- Housing for the upper bearing of a vertical ball screw, which turns at 750 rpm in a cleanroom robot's lift.
- The bearing is a 6000, 10 x 26 x 8 mm, fixed on the screw. It must be free to move along its seat, since the screw's lower bearing takes all thrust. Only small side loads remain.
- Datum: the screw's axis and the top of the plate that carries the boss. The bearing lies from 2 to 10 mm above the plate; the screw ends at 11 mm.
- The plate has four M5 threads on a 50 mm circle. The same screws hold a flat cap of 62 mm diameter on top.
- For service, the boss must lift off with the bearing left on the screw.
- A circle of 96 mm radius must stay free for the turntable, about an axis 132.2 mm from the screw's.
- Quantity: 120 a year.

A plain through bore of 26 mm does both jobs asked of the seat: the bearing can slide in it, and the boss lifts off over the bearing. A shoulder under the bearing would prevent the second. The bore's upper edge is chamfered. The bore must measure 26.000 to 26.021 mm (H7) after anodising, since the film narrows it and the bearing's outside may be a full 26.000 mm.

The boss is turned from 6061 bar, with bore and rim true to each other, then drilled in a jig and anodised black. With only small side loads, aluminium is strong enough.

At 13 mm high, it covers the whole bearing and leaves 2 mm between the screw's end and the cap. The foot is 68 mm across. It passes the turntable's sweep with 132.2 - 96 - 34 = 2.2 mm to spare, so it could hardly be larger. Above a 5 mm rim, the outside tapers to the cap's 62 mm.

Four 5.5 mm holes take the M5 screws. They leave 9 mm of metal to the bore, and 3 mm to the outside at the top.

The part in OpenSCAD (millimetres):

```openscad
// Bearing boss. The screw's top bearing floats in it, and it lifts off over that bearing.

$fn = 96;

CLEARANCE_M5 = 5.5;
BOSS_D = 68;
BOSS_H = 13;
BOSS_CAP_D = 62;
BOSS_SCREWS = 4;
BOSS_SCREWS_D = 50;
eps = 0.01;

module ring(diameter, count, start = 0) {
    for (k = [0 : count - 1])
        rotate([0, 0, start + 360 * k / count])
            translate([diameter / 2, 0, 0])
                children();
}

module boss() {
    difference() {
        rotate_extrude()
            polygon([
                [13, 0],
                [BOSS_D / 2, 0],
                [BOSS_D / 2, 5],
                [BOSS_CAP_D / 2, BOSS_H],
                [13.5, BOSS_H],
                [13, BOSS_H - 1]
            ]);  // bearing 6000

        ring(BOSS_SCREWS_D, BOSS_SCREWS)
            translate([0, 0, -eps])
                cylinder(d = CLEARANCE_M5, h = BOSS_H + 2 * eps);
    }
}

boss();
```
